Close the front end of a tubular skid under an underwater vehicle, so that nets slide past it.

Datum: the tube's front end, on its axis. The tube is 48 mm across outside. Its bore is 40.4 mm across, with four flats 38 mm apart. An M5 thread runs down through the tube's top rib, 10 mm behind the end, and a 16 mm set screw in it reaches to 12 mm from the axis. A sliding ballast strip inside stops 44 mm behind the end. Under the tube's bottom rib a shoe, 32 mm wide and 14 mm deep, begins 7 mm behind the end. The skid floods on every dive and must drain, so water has to pass here too.

The skid may run square into a pen's pipe with about 2 kN. Sea water and grit; 80 a year.

A square hit should go into the tube's end and not into the screw. So the plug has a shoulder 48 mm across that rests on the tube: 2,000 N on about 560 mm² is 3.6 MPa, little for acetal. Acetal does not corrode against the aluminium tube and turns quickly from bar.

The spigot is 37.5 mm across, 0.25 mm clear of the flats, and 20 mm long, which leaves 24 mm to the ballast strip. The set screw enters a 5.2 mm cross hole 10 mm in and goes 6.75 mm into the plastic, so the plug is locked by shape and not by friction.

In front the plug stands out 10 mm. It is full width for the first 5 mm and then tapers to 40 mm, flush with the tube at its root, so a net finds no edge but the ends of the tube's ribs and, 7 mm behind them, the front of the shoe. Both can catch a mesh, so nets do not yet slide past freely, and this plug cannot cure it: the ribs' ends must be bevelled down to the plug's rim, and the shoe's front sloped at 45° over its full height. A 12 mm bore right through lets water in and out.

The model, in FreeCAD:

```python
"""Skid plug. z runs back into the tube from its front end, and -y is up."""

import FreeCAD as App
import Part
from FreeCAD import Vector

FORE = Vector(0, 1, 0)
SKID_D = 48
CAP_SPIGOT_D = 37.5
CAP_SPIGOT_L = 20
PLUG_L, PLUG_TIP_D, PLUG_BORE = 10, 40, 12
LOCK_Y = 10


def drilled(holes):
    """What these holes take away."""
    return [Part.makeCylinder(d / 2, depth + 1, at - along, along) for at, along, d, depth in holes]


def half_section(*corners):
    """The half section (radius, z) of a round piece."""
    points = [Vector(r, 0, z) for r, z in corners]
    return Part.Face(Part.makePolygon(points + points[:1]))


SPIGOT = [(CAP_SPIGOT_D / 2 - 1, CAP_SPIGOT_L), (CAP_SPIGOT_D / 2, CAP_SPIGOT_L - 1), (CAP_SPIGOT_D / 2, 0), (SKID_D / 2, 0)]
PLUG_NOSE = [(PLUG_TIP_D / 2, -PLUG_L), (SKID_D / 2, -PLUG_L / 2)]
PLUG_HOLES = [(Vector(0, -CAP_SPIGOT_D / 2, LOCK_Y), FORE, 5.2, (CAP_SPIGOT_D - PLUG_BORE) / 2 + 1)]

section = half_section((PLUG_BORE / 2, CAP_SPIGOT_L), *SPIGOT, *reversed(PLUG_NOSE), (PLUG_BORE / 2, -PLUG_L))
plug = section.revolve(Vector(0, 0, 0), Vector(0, 0, 1), 360)
plug = plug.cut(drilled(PLUG_HOLES))

result = plug
Part.show(result)
```
